An operator counts knob turns from a zero point. That point is where a sliding optical switch is darkened by a small fixed vane, which is your part.

Datum: the slide's axis where it leaves the front face of an aluminium block. The block's top is 23 mm above the axis. Two M3 threads in that face lie 19.5 mm up, 12.5 and 20 mm to the far side. The switch travels 10 mm along the axis. Its slot is 5 mm wide, centred over the axis, open at the top, with its floor 15.1 mm up and its beam 24.6 mm up. The switch's body reaches 7 mm to each side, and 2.5 mm in front of its beam and behind it. Fully back, the beam is 4.5 mm in front of the block. The beam must be cut only in the last millimetre.

There is no load, but nothing may touch. In vacuum; 40 a year.

Nothing pushes on this part, so thin sheet is enough: 304, 0.8 mm, cut by laser and bent once. That needs no tool of its own.

The foot lies flat on the block's face under two screws. The screws' heads, 5.5 mm across, start 9.75 mm from the axis and so stay clear of the switch's body at 7 mm. Fully back, the body ends 2 mm in front of the block, 1.2 mm clear of the foot.

From the foot the vane is bent forward with a 1 mm inside radius. It ends 5.5 mm in front of the block. The beam comes back to 4.5 mm, so it is covered for exactly the last 1 mm. The vane reaches from 16 to 26.4 mm above the axis: 0.9 mm over the slot's floor and 1.8 mm past the beam. Across the slot it stands 0.8 to 1.6 mm from the middle, which leaves 0.9 mm to the nearer wall. The foot is cut down to the block's top edge beyond the bend.

CAD program (build123d, mm):

```python
"""Zero vane. Wound right back, the slide darkens its switch on this vane: the setter counts the knob's turns from there.

The origin is on the slide's axis, 51 mm behind the block's front face, which is x = -51. Forward is -x, the far side +y, and up +z.
"""

from collections import namedtuple
from build123d import *

VACUUM = (-1, 0, 0)
UP = (0, 0, 1)
ON_BASE = (Align.CENTER, Align.CENTER, Align.MIN)
PITCH = {2: 0.4, 3: 0.5, 4: 0.7, 5: 0.8, 6: 1, 8: 1.25}
CLEAR = {2: 2.4, 3: 3.4, 4: 4.5, 5: 5.5, 6: 6.6}
TAP_DRILL = {2: 1.6, 3: 2.5, 4: 3.3, 5: 4.2, 6: 5, 8: 6.8}
Holes = namedtuple("Holes", "spots way d depth kind through lead", defaults=("drill", False, 0))
BOARD_T = 1.6
SWITCH_X = 19
SPACER_H = 3
SWITCH_BEAM = 12
FLAG_T = 0.8
FLAG_R = 1
VANE_OVER = 1.8
INDEX_TRAVEL = 5  # each way
BLOCK_L = 51
BLOCK_TOP = 23
SLIDE_H = 16
SLIDE_BOARD_X = -79.5
ZERO_VANE_Y, ZERO_VANE_LAP, ZERO_FOOT_H, ZERO_SCREW_Y = 1.2, 1, 7, (12.5, 20)  # its vane covers the beam in the last millimetre back
BEAM_H = SPACER_H + BOARD_T + SWITCH_BEAM  # from the face that carries the board
INDEX_BEAM_Z = SLIDE_H / 2 + BEAM_H


def face(points, x=0):
    return [(x, y, z) for y, z in points]


def cut_holes(groups):
    """Cuts groups of holes in the piece that is being built. A blind thread is drilled three pitches deeper."""
    for group in groups.values():
        with Locations(*[Plane(spot, z_dir=group.way) for spot in group.spots]):
            Cylinder(group.d / 2, group.depth, align=ON_BASE, mode=Mode.SUBTRACT)
            if group.kind == "tap" and not group.through:
                Cylinder(TAP_DRILL[group.d] / 2, group.depth + 3 * PITCH[group.d], align=ON_BASE, mode=Mode.SUBTRACT)
            if group.lead:
                Cone(group.d / 2 + group.lead, group.d / 2, group.lead, align=ON_BASE, mode=Mode.SUBTRACT)


def block(x, y, z, mode=Mode.ADD):
    """A box between two values on each axis."""
    with Locations((sum(x) / 2, sum(y) / 2, sum(z) / 2)):
        Box(abs(x[1] - x[0]), abs(y[1] - y[0]), abs(z[1] - z[0]), mode=mode)


ZERO_SCREWS = [(y, BLOCK_TOP - ZERO_FOOT_H / 2) for y in ZERO_SCREW_Y]
ZERO_VANE_TIP = SLIDE_BOARD_X + SWITCH_X + INDEX_TRAVEL - ZERO_VANE_LAP
ZERO_VANE_Z = (BLOCK_TOP - ZERO_FOOT_H, INDEX_BEAM_Z + VANE_OVER)
ZERO_FOOT_END, ZERO_HEEL = ZERO_SCREW_Y[1] + 4.5, ZERO_VANE_Y + FLAG_T / 2 + FLAG_R + 2

foot, near, (low, top) = -BLOCK_L, ZERO_VANE_Y - FLAG_T / 2, ZERO_VANE_Z
with BuildPart() as vane:
    with BuildSketch(Plane.XY.offset(low)) as section:
        Polygon((foot, ZERO_FOOT_END), (foot - FLAG_T, ZERO_FOOT_END), (foot - FLAG_T, near + FLAG_T), (ZERO_VANE_TIP, near + FLAG_T), (ZERO_VANE_TIP, near), (foot, near), align=None)
        fillet(section.vertices().sort_by_distance((foot, near, 0))[0], FLAG_R + FLAG_T)
        fillet(section.vertices().sort_by_distance((foot - FLAG_T, near + FLAG_T, 0))[0], FLAG_R)
    extrude(section.sketch, top - low, UP)
    block((foot - FLAG_T, foot), (ZERO_HEEL, ZERO_FOOT_END), (BLOCK_TOP, top), Mode.SUBTRACT)
    cut_holes({"screws": Holes(face(ZERO_SCREWS, foot), VACUUM, CLEAR[3], FLAG_T)})

result = vane.part
```
